It joins a robot's elbow joint to its forearm, round a right angle. The joint's axis is z, the forearm's is x, and they cross at the datum.

- Joint side: a cup with its mouth at z = 62, facing the part, Ø98 inside and 11 deep. Eight M8 screw heads stand 8 mm out of its floor, within Ø61. Eight radial M4 screws at z = 67.5, in pairs 12° either side of each quarter. The ring round the cup is Ø116.
- Forearm side: a tube with its mouth at x = 78, Ø64 inside and 9.5 deep, Ø76 outside. Six radial M3 screws at x = 82.75, every 60°, the first 30° from z.
- A 3.5 mm cable passes through, bending no tighter than 11 mm.
- Worst load: 175 Nm of bending, when the joint's clutch slips.
- It moves with the arm, so weight counts. Visible, wiped often.
- Make 120 a year.

The part is a hollow bend that shrinks from one diameter to another. Milled from solid, its inside could be reached only from the two ends, so I cast it in A356 with a sand core and machine the ends.

Round sections run through 90° from Ø112 at the joint to Ø80 at the forearm, with a 5 mm wall that thins to about 4.3 mm on the inside of the bend. The open inside gives the cable an easy path.

Each end has a shoulder and a spigot that the neighbour slips over: Ø97.9 × 10.5 with an Ø84 bore, and Ø63.9 × 9 with an Ø53 bore. Both are 0.5 mm shorter than their sockets, so the shoulders seat. The walls, 7 and 5.5 mm, hold the M4 and M3 threads. The smaller spigot is the weakest section: 175,000 Nmm / 13,500 mm³ = 13 MPa before its screw holes, low for this alloy. White paint gives a surface that wipes clean.

The model, in build123d:

```python
"""Elbow."""

import math
from types import SimpleNamespace as Sizes
from build123d import *

SEAM_GAP = 0.5
PILOT = 0.1
LARGE = Sizes(
    name="Large", r=58, wall=4, front=60.5, neck=62, neck_r=56, neck_wall=6.5, blend=12, rim=44.5, slant=13,
    band=11, spigot=98, spigot_bore=84, cup=110, ring_bore=107.6, seat=107, floor=7, cord=2, radial=4, radial_length=12,
    radial_angles=[90 * k + a for k in range(4) for a in (-12, 12)],
    gear_length=36, gear_flange=10, gear_nose=85, gear_output=66, gear_pilot=70, hub=26, wave=12,
    gear_pcd=98, gear_screws=12, gear_screw=4, gear_screw_length=25, output_pcd=48, output_screw=8, output_screw_length=16,
    sleeve=88, sleeve_flange=5, rib=10, stator=76, stator_length=38, magnet=51, magnet_seat=28,
    magnet_length=30, rotor_hub=18, boss=42, web=8, stator_lift=-4, winding_room=1, plate=4.5,  # its windings reach over both bearings' bosses
    bearing="6805", bearing_bore=25, bearing_d=37, bearing_width=7, bearing_split=28.8,
    shaft_end=23, shaft_bore=19, tube=18, plate_rim=2.5, plate_hub=74,
    pillar=3, pillar_flats=5, pillar_pcd=82, pillar_low=24, pillar_high=10,
    star_tip=30, star_root=22, star_thick=3, solenoid=(14, 16, 10.5), solenoid_at=26.5, pin=5, solenoid_screw=3, solenoid_pitch=24,
    clutch=Sizes(d=37, hub=28, flat=0.8, flange=2.5, lining=1, washer=1.5, spring=3, free=5, newtons=150),
    encoder=36, board=100, lead_at=33, lead_hole=5, lead=1.9, cable=6, plug_at=40, bus_poles=8, bus_front=13, pegs=(-2.35, 2.35), aside=3.5,
    phases=Sizes(at=(8.4, 39.5), pitch=3, body=(12.5, 12.7, 7.4), plug=8, notch=(19.5, 34), pegs=(0,), kind="Micro-Fit 3.0", rating="two 8.5 A contacts a phase"),
    cap_top=75, cap_wall=3, cap_edge=4, groove=2.4, groove_pitch=5, ratio=120, rated=125, peak=150,
    grams=dict(case=900, output=380, wave=220, stator=690, rotor=255, solenoid=18), motor="420 W 1.35 Nm continuous, stack of 30, to 4000 rpm", gear="25")
SMALL = Sizes(
    name="Small", r=39, wall=3.5, front=50, neck=42, neck_r=37.5, neck_wall=5.5, blend=8, rim=28.5, slant=16,
    band=9.5, spigot=64, spigot_bore=53, cup=73, ring_bore=71.4, seat=70, floor=5, cord=1.5, radial=3, radial_length=10,
    radial_angles=[60 * k + 30 for k in range(6)],
    gear_length=26, gear_flange=6.5, gear_nose=55, gear_output=40, gear_pilot=44, hub=15, wave=8,
    gear_pcd=64, gear_screws=8, gear_screw=3, gear_screw_length=16, output_pcd=27, output_screw=4, output_screw_length=12,
    sleeve=57, sleeve_flange=3.5, rib=8, stator=48, stator_length=19, magnet=27, magnet_seat=17.5,
    magnet_length=13, rotor_hub=13, boss=None, web=7, stator_lift=2, winding_room=1.5, plate=6.5,
    bearing="6802", bearing_bore=15, bearing_d=24, bearing_width=5, bearing_split=17.9,
    shaft_end=13.5, shaft_bore=11, tube=10, plate_rim=2.5, plate_hub=46,
    pillar=2.5, pillar_flats=4, pillar_pcd=52, pillar_low=20, pillar_high=10,
    star_tip=18.5, star_root=13, star_thick=2, solenoid=(10, 11, 8), solenoid_at=16.5, pin=3, solenoid_screw=2, solenoid_pitch=17,
    clutch=Sizes(d=22, hub=17, flat=0.6, flange=1.5, lining=0.5, washer=1, spring=2, free=3.5, newtons=50),
    encoder=22, board=67, lead_at=20.3, lead_hole=3.2, lead=1.2, cable=3.5, plug_at=27, bus_poles=4, bus_front=6.5, pegs=(0,), aside=0.5,
    phases=Sizes(at=(4, 26), pitch=2.5, body=(11.5, 9.9, 6.1), plug=2.5, notch=(8.5, 22), pegs=(), kind="JST XH", rating="one 3 A contact a phase"),
    cap_top=57, cap_wall=2.5, cap_edge=3, groove=1.8, groove_pitch=4, ratio=100, rated=14, peak=28,
    grams=dict(case=335, output=130, wave=55, stator=150, rotor=35, solenoid=6), motor="100 W 0.32 Nm", gear="14")
BOARD = 1.6
READ_HEAD = 1.5
AIR_GAP = 0.5
WAVE_WASHER = 0.5
LIP = 1.5
BUS_PITCH = 3
for j in LARGE, SMALL:  # heights along the joint's axis
    j.z_cup = -j.front - SEAM_GAP - j.band
    j.z_output = j.z_cup + j.band + j.floor
    j.z_gear = j.z_output + j.gear_length
    j.z_rib = j.z_gear + j.sleeve_flange
    j.z_bearing = j.z_gear + 2 + LIP + WAVE_WASHER
    j.z_web = j.z_gear + 2 + j.web
    j.z_stator = j.z_web + j.stator_lift
    j.z_rotor = j.z_stator + (j.stator_length - j.rotor_hub) / 2  # where its hub lies on the shaft's collar
    j.z_pilot = j.z_stator + j.stator_length + j.winding_room
    j.z_sleeve = j.z_pilot + 1.5
    j.z_plate = j.z_pilot + j.plate
    j.z_rear_bearing = j.z_plate - LIP - j.bearing_width
    j.z_star = j.z_plate + j.solenoid[2] + 1.5
    j.z_clutch = j.z_star - j.clutch.lining - j.clutch.spring - 2 * j.clutch.washer
    j.z_hub = j.z_star + j.star_thick + j.clutch.lining + j.clutch.flange
    j.z_board = j.z_sleeve + j.plate_rim + j.pillar_low
    j.z_ring = j.z_board + BOARD + READ_HEAD + AIR_GAP
    j.z_boss = j.z_board + BOARD + j.pillar_high
    j.offset = j.neck - j.z_cup  # from one joint's axis to the next neck's
    j.stroke = j.star_thick + 0.7  # of the brake's pin
    j.header = BUS_PITCH * j.bus_poles / 2 + 3.7
    j.bus_line = (j.encoder + j.header) / 2 + 0.7  # how far from the axis the bus plugs lie
    j.gap = (j.sleeve / 2 + j.r - j.wall) / 2  # the loom's way between motor and wall
ELBOW_D, ELBOW_REACH, ELBOW_WALL = 80, 78, 5
PITCH = {2: 0.4, 2.5: 0.45, 3: 0.5, 4: 0.7, 5: 0.8, 6: 1, 8: 1.25, 10: 1.5, 12: 1.75}
CUT = Mode.SUBTRACT


def sin(a):
    return math.sin(math.radians(a))


def cos(a):
    return math.cos(math.radians(a))


def tan(a):
    return math.tan(math.radians(a))


def polar(r, a, z=0):
    return Vector(r * cos(a), r * sin(a), z)


def facing(at, out):
    """A place on a face, its z pointing out of the face."""
    return Plane(at, z_dir=out).location


def radially(d, angles, z):
    return [facing(polar(d / 2, a, z), polar(1, a)) for a in angles]


def holes(places, d, depth, tap=False, sink=0, ream=False, blind=False, pitch=None):
    """Like holes that go into the faces at these places."""
    return Sizes(places=places, d=d, depth=depth, tap=tap, sink=sink, ream=ream, blind=blind, pitch=pitch or PITCH.get(d))


def tapped(places, d, depth, blind=False, pitch=None):
    return holes(places, d, depth, tap=True, blind=blind, pitch=pitch)


def drill(*sets):
    """Cuts the holes from the part that is being built; a blind thread has three pitches of core hole under it."""
    for h in sets:
        core = h.d - h.pitch if h.tap else h.d
        end = h.depth + (3 * h.pitch if h.tap and h.blind else 1 if h.ream and h.blind else 0)
        top = [(h.sink / 2, 0.3), (h.sink / 2, 0), (h.d / 2, (h.d - h.sink) / 2)] if h.sink else [(h.d / 2, 0.3)]
        foot = [(core / 2, -h.depth)] * h.tap + [(core / 2, -end), (0, -end - core / 2 / tan(59))] if h.blind else [(0, -h.depth)]
        wall = [] if h.blind and not h.tap else [(h.d / 2, -h.depth)]
        cutter = Solid.revolve(Face(Wire.make_polygon([(r, 0, z) for r, z in [(0, 0.3), *top, *wall, *foot]])), 360, Axis.Z)
        add([at * cutter for at in h.places], mode=CUT)


def outline(points, plane=Plane.XY):
    """A sketch through corners (u, v); a third number chamfers that corner, or rounds it if negative."""
    with BuildSketch(plane) as sketch:
        with BuildLine():
            Polyline(*[p[:2] for p in points], close=True)
        make_face()
        for u, v, size in (p for p in points if len(p) > 2):
            corner = sketch.vertices().sort_by_distance((u, v, 0))[0]
            chamfer(corner, size) if size > 0 else fillet(corner, -size)
    return sketch.sketch


def turned(points):
    """Half the section of a round piece, from corners (diameter, z)."""
    return outline([(d / 2, *rest) for d, *rest in points], Plane.XZ)


def make_ring(d, bore, z0, z1, *edge):
    with BuildPart() as ring:
        revolve(turned([(bore, z0, *edge * bool(bore)), (d, z0, *edge), (d, z1, *edge), (bore, z1, *edge * bool(bore))]), Axis.Z)
    return ring.part


X = Vector(1, 0, 0)
Z = Vector(0, 0, 1)


def spigot_profile(j, z):
    """The spigot that a flange or link tube slips over, standing on a shoulder at z."""
    return [(j.spigot - PILOT, z), (j.spigot - PILOT, z + j.band - SEAM_GAP, 0.5), (j.spigot_bore, z + j.band - SEAM_GAP)]


def spigot_holes(j, z, frame=Location()):
    return tapped([frame * at for at in radially(j.spigot - PILOT, j.radial_angles, z + j.band / 2)], j.radial, (j.spigot - j.spigot_bore) / 2 + 1)


ELBOW_IN = Pos(0, 0, LARGE.neck)
ELBOW_OUT = Plane((ELBOW_REACH, 0, 0), Z, X).location
ELBOW_HOLES = [spigot_holes(LARGE, 0, ELBOW_IN), spigot_holes(SMALL, 0, ELBOW_OUT)]


def elbow_body(wall=0):
    """Round sections that turn through 90 degrees from the joint to the forearm."""
    sections = []
    for k in range(9):
        a, t = 90 * k / 8, k / 8
        r = LARGE.neck_r + (ELBOW_D / 2 - LARGE.neck_r) * t * t * (3 - 2 * t) - wall
        at = Vector((ELBOW_REACH - 6) * (1 - cos(a)), 0, (LARGE.neck - 2) * (1 - sin(a)))
        sections.append(Wire.make_circle(r, Plane(at, (-cos(a), 0, -sin(a)), (-sin(a), 0, cos(a)))))
    return Solid.make_loft(sections)


def elbow_room(beyond=2):
    with BuildPart() as room:
        add(elbow_body(ELBOW_WALL))
        split(bisect_by=Plane.XY.offset(LARGE.neck - 7), keep=Keep.BOTTOM)
        add(ELBOW_IN * make_ring(LARGE.spigot_bore, 0, -9, LARGE.band + beyond))
        add(ELBOW_OUT * make_ring(SMALL.spigot_bore, 0, -9, SMALL.band + beyond))
    return room.part


with BuildPart() as elbow:
    add(elbow_body())
    for j, frame, d, long in (LARGE, ELBOW_IN, 2 * LARGE.neck_r, 2), (SMALL, ELBOW_OUT, ELBOW_D, 6):
        revolve(frame * turned([(j.spigot_bore, -long), (d, -long), (d, 0), *spigot_profile(j, 0)]), Axis(frame))
    add(elbow_room(), mode=CUT)
    drill(*ELBOW_HOLES)

result = elbow.part
```
